In a trailer jack this nut turns the screw's rotation into lift. It sits in a steel holder in the moving leg. Heights are from the pocket's floor.

- Screw: Tr 20 x 4, steel, greased, about 45 to 50 rpm for a few minutes at a time.
- Pocket: 32.15 mm bore, with a 21 mm hole through its floor. The holder's rim ends at 37.2 mm.
- At the top of travel a flat washer, 42 mm across with a 20.5 mm bore, must meet the nut at 38 mm and not the rim.
- Two opposed 6 mm pins come in from outside at 15.2 mm and end 13.2 mm from the axis. They keep the nut from turning against 38 N m.
- The floor pushes it up with 15.6 kN.
- Yearly need: 30,000.

The nut slides on a steel thread under full load, so I make it of phosphor bronze. A 32 mm body fits the pocket with 0.15 mm of play, and a 38 mm length stands 0.8 mm proud of the rim, so the end-stop force enters the nut directly.

That length holds 9.5 turns. With 2 mm of flank depth at 18 mm diameter, the pressure is 15,600 / (9.5 × π × 18 × 2) = 14.5 MPa, moderate for short greased runs.

The pin holes are blind. They stop 12.8 mm from the axis, which clears the pins' ends by 0.4 mm and does not break into the thread. Each pin takes 38 / (2 × 0.016) = 1.2 kN.

It is turned and drilled from bar. The bore goes right through and is under two diameters long, so a tap can pass; pegs in the two pin holes hold the nut against the tap. A 1 mm chamfer leads it into the pocket.

The model, in CadQuery:

```python
"""Nut."""

import cadquery as cq

INNER_D = 51
INNER_Z = 138
INNER_L = 611
OUTER_Z = 186
OUTER_L = 622
BEARING_H = 12  # height
SCREW_D = 20
NUT_D, NUT_L, NUT_PIN_D, NUT_PIN_L, NUT_PIN_DOWN = 32, 38, 6, 12, 18
BIG_DISC, BIG_SETS, BIG_NESTED = (40, 20.4, 2.25, 3.15), 3, 2  # DIN 2093 A: outside, bore, thickness, height; 13 kN at three quarters of their travel
BIG_STACK = BIG_SETS * (BIG_DISC[3] + (BIG_NESTED - 1) * BIG_DISC[2])
SPRING_SEAT = (42, 20.5, 4)
COLLAR_H = 16
SEAT_H = 25
SEAT_LIP = 4
POCKET_H = 15
SEAT_TOP_Z = OUTER_Z + OUTER_L + SEAT_LIP
SEAT_Z = SEAT_TOP_Z - SEAT_H
COLLAR_Z = SEAT_Z + POCKET_H - BEARING_H - COLLAR_H
NUT_Z = COLLAR_Z - BIG_STACK - SPRING_SEAT[2] - NUT_L
NUT_PIN_Z = INNER_Z + INNER_L - NUT_PIN_DOWN

NUT_PIN_FLOOR = INNER_D / 2 - NUT_PIN_L - 0.7

pin_hole = (
    cq.Workplane("YZ", origin=(NUT_PIN_FLOOR, 0, NUT_PIN_Z - NUT_Z))
    .circle(NUT_PIN_D / 2)
    .extrude(NUT_D / 2)
)

nut = (
    cq.Workplane("XY")
    .circle(NUT_D / 2)
    .extrude(NUT_L)
    .faces("<Z")
    .edges()
    .chamfer(1)
    .faces(">Z")
    .workplane()
    .hole(SCREW_D)  # Tr 20 x 4
    .cut(pin_hole)
    .cut(pin_hole.rotate((0, 0, 0), (0, 0, 1), 180))
)

result = nut
```
